Base plate for an optical encoder at the rear of a servo motor, 30,000 a year. It holds the detector board square to a glass disc, with an optical gap of only 0.6 mm.

Datum: the bracket's rear face and motor axis; x points to the optical head, z into the motor.
- Bracket: 11 mm hole on the axis; M2 threads at (0, ±10.3) for this piece.
- Two longer M2 screws pass through at 15.6 mm radius, -55° and 125°.
- Shaft: 5.8 mm, turning on the axis.
- Detector board: lies 2 mm from the datum and begins at x = 5. It has 1.5 mm holes at (6.6, ±9) and is 1 mm thick. Solder tails stand 0.6 mm out of it round x = 15.9, within 1.7 x 5.5 mm.
- Dust ring: lands on the same plane; 28.8 mm outside and 26.8 mm inside, with a bay 10.4 mm wide reaching x = 18.9.

It runs at about 95 °C.

The optical gap depends on this plate's thickness, so it mustn't creep or swell at 95 °C. Glass-filled PPS holds its size there, and moulding forms every locating feature in one shot.

The plate is 2 mm thick and follows the dust ring's outline, with an ear for each long screw. A spigot of 10.94 mm, 1.8 mm long, centres it in the bracket. The 8 mm hole through it clears the shaft by 1.1 mm.

On the detector's side, a low rib of 26.6 mm diameter centres the dust ring with 0.1 mm of play. It stops at x = 5, where the board begins. Two pegs of 1.36 mm place the board, and reach 0.2 mm beyond it. A pocket 0.9 mm deep takes the solder tails, so the board lies flat. All four screw holes are 2.2 mm.

The rib's inside is relieved to 4.8 mm diameter round each of the two short screws. A knurled M2 cap head can be 3.98 mm wide, so it reaches 12.29 mm from the axis, and a plain rib would begin at 12.3 mm: with any error in the threads' places, a head would land on it. The relief gives the head 0.4 mm of room and leaves 0.6 mm of rib.

The part in CadQuery (millimetres):

```python
"""Encoder housing. z = 0 lies on the bracket; the detector's side is below."""

from math import cos, hypot, radians, sin
import cadquery as cq

LEAD_IN = 0.3
BRACKET_HOLE = 11
ENCODER_D, RING_WALL, BAY_W, BAY_REACH, BAY_R = 28.8, 1, 10.4, 18.9, 2
POST_R = 15.6
POST_ANGLES = (-55, 125)
POST_D = 4.8
M2_HOLE = 2.2
HOUSING_T = 2
HOUSING_HOLE = 8
HOUSING_SPIGOT = 1.8
HOUSING_SCREW_R = 10.3
HEAD_ROOM_D = 4.8  # a knurled M2 cap head is up to 3.98 wide
REGISTER_H, MOULD_PLAY, PEG_D, PEGS = 0.8, 0.1, 1.5, [(6.6, 9), (6.6, -9)]
BOARD_T = 1
DETECTOR_FROM = 5
HEADER_R = 15.9
PIN_TAIL = 0.6


def polar(r, angle):
    return r * cos(radians(angle)), r * sin(radians(angle))


POSTS = [polar(POST_R, a) for a in POST_ANGLES]
SCREWS = [(0, HOUSING_SCREW_R), (0, -HOUSING_SCREW_R)]


def rounded(w, h, r, z, height, x=0.0, y=0.0):
    return cq.Workplane("XY", origin=(x, y, z)).rect(w, h).extrude(height).edges("|Z").fillet(r)


def encoder_outline(height):
    """The encoder's circle with its bay for the header and its two ears."""
    bay = rounded(BAY_REACH, BAY_W, BAY_R, 0, height, BAY_REACH / 2)
    ears = cq.Workplane("XY").slot2D(2 * POST_R + POST_D, POST_D, POST_ANGLES[0]).extrude(height)
    return (
        cq.Workplane("XY")
        .circle(ENCODER_D / 2)
        .extrude(height)
        .union(bay)
        .union(ears)
        .edges("|Z")
        .filter(lambda e: abs(hypot(e.Center().x, e.Center().y) - ENCODER_D / 2) < 0.01)
        .fillet(0.8)
    )


spigot = (
    cq.Workplane("XY")
    .circle(BRACKET_HOLE / 2 - 0.03)
    .extrude(HOUSING_SPIGOT)
    .faces(">Z")
    .edges()
    .chamfer(LEAD_IN)
)

# centres the dust ring
register = ENCODER_D / 2 - RING_WALL - MOULD_PLAY
below = cq.Workplane("XY", origin=(0, 0, -HOUSING_T))
head_room = below.pushPoints(SCREWS).circle(HEAD_ROOM_D / 2).extrude(-REGISTER_H)  # room for the short screws' heads
detector_room = (
    below.center(DETECTOR_FROM + ENCODER_D / 2, 0).rect(ENCODER_D, ENCODER_D).extrude(-REGISTER_H)
)
ring = (
    below.circle(register)
    .circle(register - RING_WALL)
    .extrude(-REGISTER_H)
    .cut(head_room)
    .cut(detector_room)
)

pegs = below.pushPoints(PEGS).circle(PEG_D / 2 - 0.07).extrude(-(BOARD_T + 0.2))

result = (
    encoder_outline(-HOUSING_T)
    .union(spigot)
    .union(ring)
    .union(pegs)
    .cut(rounded(3, 6.8, 0.5, -HOUSING_T, PIN_TAIL + 0.3, HEADER_R))  # room for the header's tails
    .copyWorkplane(cq.Workplane("XY", origin=(0, 0, HOUSING_SPIGOT)))
    .pushPoints([(0, 0)])
    .hole(HOUSING_HOLE)
    .pushPoints(POSTS + SCREWS)
    .hole(M2_HOLE)
)
```
